- Keeps the cap nut of a conduit fitting from working loose while the conduit sways with a robot's arm.
- Datum: the fitting's axis on the flat surface that it is screwed to.
- Nut: hexagon, 41 across flats, corners turned to 45 across, from 15 to 40 above the surface.
- Below the nut, the fitting's body is 43 across.
- M4 screw hole in the surface, 32 from the axis, square to one flat of the tightened nut. The screw has an 8 mm pan head.
- Must come off again, so that the nut can be opened.
- Vibration; dry indoor air.
- One at each end of the conduit: 2,400 a year.

A nut can't turn if something lies close against one of its flats. The flat is 20.5 mm from the axis and the corners sweep 22.5 mm, so a lip that ends at 20.7 mm leaves 0.2 mm of play and blocks every corner.

The rest of the tab only carries that lip. Its upright stands 25 mm from the axis, clear of body and corners, and is 27 mm high, which puts the lip about halfway up the nut. The foot turns outward, 12 mm long, with a 4.5 mm hole 7 mm from the upright's inner face, so the pan head clears the bend.

A strip with two bends gives all this. It is laser cut from 1.21 mm DC01, 14 mm wide, bent with 1.2 mm inside radii and zinc plated.

The part in FreeCAD (millimetres):

```python
"""Conduit tab. Its lip lies against a flat of the fitting's nut, which then can't work loose.

The origin lies on the surface, at the upright's inner face; the fitting's axis is at x = -25.
"""

import math

import FreeCAD as App
import Part
from FreeCAD import Vector

CLEAR = {3: 3.4, 4: 4.5, 5: 5.5, 6: 6.6, 10: 11}


class TAB:
    t = 1.21
    bend = 1.2
    w = 14
    h = 27
    foot = 12
    lip = 4.3
    screw = 7


def point(x, z):
    return Vector(x, -TAB.w / 2, z)


def line(start, end):
    return Part.makeLine(point(*start), point(*end))


def arc(start, middle, end):
    return Part.Arc(point(*start), point(*middle), point(*end)).toShape()


t = TAB.t
outer = TAB.bend + t
top = TAB.h - outer
inner_mid = TAB.bend * math.sqrt(0.5)
outer_mid = outer * math.sqrt(0.5)

side = Part.Wire([
    line((outer, 0), (TAB.foot, 0)),
    line((TAB.foot, 0), (TAB.foot, t)),
    line((TAB.foot, t), (outer, t)),
    arc((outer, t), (outer - inner_mid, outer - inner_mid), (t, outer)),
    line((t, outer), (t, top)),
    arc((t, top), (-TAB.bend + outer_mid, top + outer_mid), (-TAB.bend, TAB.h)),
    line((-TAB.bend, TAB.h), (-TAB.lip, TAB.h)),
    line((-TAB.lip, TAB.h), (-TAB.lip, TAB.h - t)),
    line((-TAB.lip, TAB.h - t), (-TAB.bend, TAB.h - t)),
    arc((-TAB.bend, TAB.h - t), (-TAB.bend + inner_mid, top + inner_mid), (0, top)),
    line((0, top), (0, outer)),
    arc((0, outer), (outer - outer_mid, outer - outer_mid), (outer, 0)),
])
tab = Part.Face(side).extrude(Vector(0, TAB.w, 0))

screw = Part.makeCylinder(CLEAR[4] / 2, t, Vector(TAB.screw, 0, 0))
tab = tab.cut(screw)

result = tab
Part.show(result)
```
